A telemetry aerial has to stand upright beside one arm of a drone. We need its holder.
- The arm is a level tube, 30 mm outside, with a 1 mm wall that must not be drilled.
- The aerial is 74 mm tall, weighs 30 g and has a round base of 26 mm. Its axis is upright, 30 mm to the side of the tube's axis, and its base sits 18 mm above that axis.
- A 1.8 mm coaxial cable leaves through the base, close to its middle.
- Other fittings leave 29 mm free along the tube to each side of the aerial.
- The holder slides on from the tube's end before the arm is built in, and is then set upright and fixed.
- Rain, and vibration from the rotors. 60 a year.

With no hole allowed in the tube, the holder has to grip by friction. A ring 22 mm long and 5 mm thick goes round the tube, slit by 1.2 mm on the side away from the aerial. One 2.9 mm thread-forming screw, its head sunk in the block there, draws the slit shut. The bore is 30 mm like the tube, without play, but the slit lets the ring spring open a little. Until the screw is tight it can be pushed along and turned by hand, so the aerial can be set upright.

The aerial stands in a cup with a 26.2 mm bore, 12 mm deep, and is glued in. The cup's wall is 3.9 mm. Its 3 mm floor has a 10 mm hole for the cable, and a 16 mm wide block joins it to the ring.

Ring and cup lie at right angles, which would take several set-ups to mill. Sintered PA12 makes them in one piece and is ample for 30 g.

The model, in CadQuery:

```python
"""Aerial clamp."""

import cadquery as cq

ARM_D = 30
BOND = 0.2  # on the diameter: gap for epoxy, and push fit of a sintered socket
LEAD_IN = 0.5
CLEAR = {2.2: 2.5, 2.5: 2.9, 3: 3.4, 4: 4.5}  # clearance holes
PILOT = {2.2: 1.75, 2.9: 2.3}  # for thread-forming screws
AERIAL_Y = 30
AERIAL_D = 26
AERIAL_Z = 18
SLIT = 1.2
WIDTH = 22
SIDE_SCREW = (0, -19.5, 4)


def block(x0, x1, y0, y1, z0, z1):
    return cq.Workplane("XY").box(
        x1 - x0, y1 - y0, z1 - z0, centered=False
    ).translate((x0, y0, z0))


# A stout ring on an arm, with a lug on its -y side, away from the aerial
lug = block(-WIDTH / 2, WIDTH / 2, -24, -4, -12, 12).edges("|X").fillet(4)
collar = cq.Workplane("YZ").circle(20).extrude(WIDTH / 2, both=True).union(lug)

# The aerial's socket
socket = (
    cq.Workplane("XY", origin=(0, AERIAL_Y, AERIAL_Z - 3))
    .circle((AERIAL_D + 8) / 2)
    .extrude(15)
)
body = collar.union(block(-8, 8, 10, AERIAL_Y - 7, -4, AERIAL_Z - 3)).union(socket)
body = (
    body.copyWorkplane(cq.Workplane("XY", origin=(0, 0, AERIAL_Z + 12)))
    .pushPoints([(0, AERIAL_Y)])
    .cboreHole(10, AERIAL_D + BOND, 12, 15)
    .faces(">Z")
    .edges(cq.selectors.RadiusNthSelector(0))
    .chamfer(LEAD_IN)
)

# The arm's bore, with a lead-in on its -x side
bore = cq.Workplane("YZ").circle(ARM_D / 2).extrude(WIDTH / 2, both=True)
body = (
    body.cut(bore)
    .faces("<X")
    .edges(cq.selectors.RadiusNthSelector(1))
    .chamfer(LEAD_IN)
)

# The ring is slit, and drawn shut by a sunk screw
body = body.cut(block(-WIDTH / 2, WIDTH / 2, -25, 0, -SLIT / 2, SLIT / 2))
result = (
    body.copyWorkplane(cq.Workplane("XY", origin=(0, 0, 20)))
    .pushPoints([SIDE_SCREW[:2]])
    .cboreHole(CLEAR[3], 6, 20 - SIDE_SCREW[2], 20)
    .copyWorkplane(cq.Workplane("XY"))
    .pushPoints([SIDE_SCREW[:2]])
    .hole(PILOT[2.9], 10.5)
)
```
